A 12 kV outdoor insulator has a glass-epoxy rod with an earthed steel sleeve at its middle and a live steel fitting at each end. This part insulates and seals one half of the rod.

- Distances run along the rod from the insulator's middle. The rod is 30 mm across.
- The sleeve's end face is at 18 mm and is 39.8 mm across. A neck 34 mm across runs on from it to 26 mm.
- The fitting's face is at 145 mm, also 39.8 mm across, with a 34 mm neck reaching back to 137 mm.
- Creepage from sleeve to fitting: at least 300 mm.
- No water may reach the rod in twenty years of sun, rain and dirt at -30 to +40 °C.
- Live steelwork leans over the fitting's end of this part: it is 52 mm from the rod's axis at 129 mm, 36 mm at 134 mm and 23 mm at 145 mm. So stay within 100 mm across up to 128 mm, within 60 mm up to 140 mm, and within 42 mm beyond.
- 40,000 a year.

The two steel faces are 127 mm apart, so more than half of the 300 mm creepage must come from sheds. I use silicone, which stands sunlight and sheds water, injected round the primed rod so that it bonds. It covers both 34 mm necks, which puts the joints between rod and steel under rubber. The necks are primed too, as water would creep to the rod between bare steel and rubber.

The trunk is 40 mm across: 5 mm of rubber over the rod and 3 mm over the necks, level with the steel. Five sheds stand at 22 mm pitch, three of 95 mm and two of 79 mm. Each large shed adds about 52 mm of path and each small one 36 mm. With the rounded edges taken off, the total is about 340 mm. Five small sheds would give about 295 mm, just short.

The sheds taper from 6 mm at the root to 2.8 mm at the rim so that they leave the mould. Roots and rims are rounded. A small bead runs round the trunk near the earthed end.

The part in CadQuery (millimetres):

```python
"""Housing. Moulded on the rod and over the necks of centre sleeve and fitting, which seals the rod in."""

import cadquery as cq

SHED_D, SHEDS, SHED_FIRST, SHED_PITCH, SHED_ROOT, SHED_RIM = (95, 79), 5, 37.5, 22, 6, 2.8
TRUNK_D, RUBBER_L, BEAD_X, BEAD_R = 40, 290, 21, 2.5
ROD_D = 30
NECK_D = 34
NECK_L = 8
WAIST_L = 36

start, end = WAIST_L / 2, RUBBER_L / 2

outline = [(start, NECK_D / 2), (start, TRUNK_D / 2)]
for i in range(SHEDS):
    x, rim = SHED_FIRST + i * SHED_PITCH, SHED_D[i % 2] / 2
    outline += [
        (x - SHED_ROOT / 2, TRUNK_D / 2),
        (x - SHED_RIM / 2, rim),
        (x + SHED_RIM / 2, rim),
        (x + SHED_ROOT / 2, TRUNK_D / 2),
    ]
outline += [
    (end, TRUNK_D / 2),
    (end, NECK_D / 2),
    (end - NECK_L, NECK_D / 2),
    (end - NECK_L, ROD_D / 2),
    (start + NECK_L, ROD_D / 2),
    (start + NECK_L, NECK_D / 2),
]

bead = (
    cq.Workplane("XY")
    .moveTo(BEAD_X, TRUNK_D / 2)
    .circle(BEAD_R)
    .revolve(360, (0, 0, 0), (1, 0, 0))
)

result = (
    cq.Workplane("XY")
    .polyline(outline)
    .close()
    .revolve(360, (0, 0, 0), (1, 0, 0))
    # shed rims
    .edges("%CIRCLE")
    .filter(lambda e: e.radius() > TRUNK_D / 2 + 1)
    .fillet(1.3)
    # shed roots
    .edges("%CIRCLE")
    .filter(lambda e: abs(e.radius() - TRUNK_D / 2) < 0.01 and start + 1 < e.Center().x < end - 1)
    .fillet(2)
    .union(bead)
)
```
